Behind the robot's rear wall sit two speakers and a fan. A perforated plate covers them and must come off with a hex key, but the wall is only 1.21 mm steel and can't hold a thread. Design what the plate seats on and screws to.

Datum: centre of the wall's opening, which is 214.2 x 96.2 mm. The plate is 213 x 95 and 1.21 thick, and should finish flush with the wall. Its four M3 screws are at 100 to each side and 41.5 up and down. Its holes fill a band 193.6 wide, from 12.2 to 37.8 below the centre; keep that open for air and sound.

Behind the wall you have 6.8 of depth, up to the speakers' screw heads, and 236 of width. The shell's upper frame lies 53.9 above the datum. The part stays in the painted shell. 200 a year.

A flat ring behind the opening does both jobs: the plate rests on it, and because plate and wall are equally thick, the two finish flush. It is laser-cut steel, 3.04 mm thick, which gives an M3 thread six turns. It is welded to the wall, and its threads are masked when the shell is painted.

Outside it measures 231 x 107 mm. That laps the wall by 8.4 mm at the sides and 5.4 above and below, and stays 0.4 mm under the upper frame.

The inner opening is 199 x 82 mm, so the plate is carried on a land of 6.5 to 7 mm, while the band of holes stays open. The screws fall almost on that inner edge. A round ear of 4.5 mm radius at each one therefore leaves 3 mm of metal round the thread, and still misses the nearest hole in the plate by 1 mm.

The model, in CadQuery:

```python
"""Vent frame. Welded behind the vent opening. Drawn flat: x runs across, y up and z out through the opening; the origin is the middle of the face away from the wall."""

import cadquery as cq

PLATE = 3.04
VENT_W = 213
VENT_H = 95
VENT_SCREWS = [(x, z) for x in (-100, 100) for z in (-41.5, 41.5)]


opening = cq.Workplane("XY").rect(VENT_W - 14, VENT_H - 13).extrude(PLATE)
bosses = cq.Workplane("XY").pushPoints(VENT_SCREWS).circle(4.5).extrude(PLATE)
holes = cq.Workplane("XY").pushPoints(VENT_SCREWS).circle(3 / 2).extrude(PLATE)

frame = (
    cq.Workplane("XY")
    .rect(VENT_W + 18, VENT_H + 12)
    .extrude(PLATE)
    .edges("|Z")
    .fillet(3)
    .cut(opening)
    .union(bosses)
    .cut(holes)
)

result = frame
```
